One part should close both the top and the bottom of a small computer box on a clinic station, which makes 24 a year. The box has a 9.5 mm aluminium back plate with clearance holes for M5 screws 70 mm each side of centre and 9.5 mm from the box's ends, and a 1.9 mm sheet cover that leaves 196.2 mm of width and 103.6 mm of depth from that plate, with its two outer corners cut off by 31 mm; the sheet stops 7 mm short of the box's ends and has M5 clearance holes 6 mm beyond each closing part's inner face, at the centre on top and 36 mm each side of centre below. Leads up to 6 mm thick, with their plugs, come out of the top from sockets 20 mm from the back plate.

All fixings come in from the sides, so the part needs an edge thick enough to hold threads. Black acetal of 19 mm does that without inserts or brackets. The sheet overlaps 12 mm of that edge, which puts the screw line in the middle of the overlap, and the last 7 mm stands proud as a neat border.

The outline is milled to the cover's inside, as a laser would leave acetal this thick with a tapered, melted edge, and could set it alight. Two M5 threads go into the edge at the back plate and three into the opposite edge, at the centre and 36 mm to each side. The top uses the middle one and the bottom the outer two, so a single part, turned over, does for both.

A 32 mm hole lies 25 mm from the back plate, almost above the sockets, and lets plugs through one at a time. On top it takes a grommet. In the bottom it stays open.

CAD program (FreeCAD, mm):

```python
"""Box lid. Lid and, turned over, floor of the box.

The edge at the back plate lies at x = -64.53 and the opposite edge at x = -168.1; y = 0 is the box's centre, and z = 0 the inner face.
"""

import FreeCAD as App
import Part
from FreeCAD import Vector
from math import sqrt

SKIN_T = 1.9
PLATE_T = 9.53
THICK_T = 19.05
PITCH = {3: 0.5, 4: 0.7, 5: 0.8, 6: 1, 8: 1.25, 10: 1.5, 12: 1.75}

CLAMP_TAIL = 55
BOX_W = 200
BOX_DEPTH = 115
BOX_CHAMFER = 32
BOX_BACK_X = -CLAMP_TAIL - PLATE_T
BOX_REAR_X = -CLAMP_TAIL - BOX_DEPTH
BOX_REAR_SCREWS_Y = 36
BOX_LID_SCREWS_Y = 70
BOX_WAY_AT = (-90, -20)
BOX_WAY_D = 32


def drill(shape, d, places, depth, heading):
    for place in places:
        shape = shape.cut(Part.makeCylinder(d / 2, depth, place, heading))
    return shape


def tap_blind(shape, m, places, depth, heading):
    shape = drill(shape, m, places, depth, heading)
    return drill(shape, m - PITCH[m], places, depth + 3 * PITCH[m], heading)


BOX_LID_HOLE_Z = 6  # from the lid's inner face


def box_outline(inset, front):
    rear, y, c = BOX_REAR_X + inset, BOX_W / 2 - inset, BOX_CHAMFER - inset * (2 - sqrt(2))
    return [(front, y), (rear + c, y), (rear, y - c), (rear, c - y), (rear + c, -y), (front, -y)]


points = [Vector(x, y, 0) for x, y in box_outline(SKIN_T, BOX_BACK_X)]
part = Part.Face(Part.makePolygon(points + points[:1])).extrude(Vector(0, 0, THICK_T))
upright = [e for e in part.Edges if e.BoundBox.ZLength > THICK_T / 2]
part = part.makeFillet(3, upright)
part = part.cut(Part.makeCylinder(BOX_WAY_D / 2, THICK_T + 2, Vector(*BOX_WAY_AT, -1)))

back_screws = [Vector(BOX_BACK_X, s * BOX_LID_SCREWS_Y, THICK_T / 2) for s in (-1, 1)]
part = tap_blind(part, 5, back_screws, 13, Vector(-1, 0, 0))
rear_screws = [Vector(BOX_REAR_X + SKIN_T, y, BOX_LID_HOLE_Z) for y in (-BOX_REAR_SCREWS_Y, 0, BOX_REAR_SCREWS_Y)]
part = tap_blind(part, 5, rear_screws, 13, Vector(1, 0, 0))

result = part
Part.show(result)
```
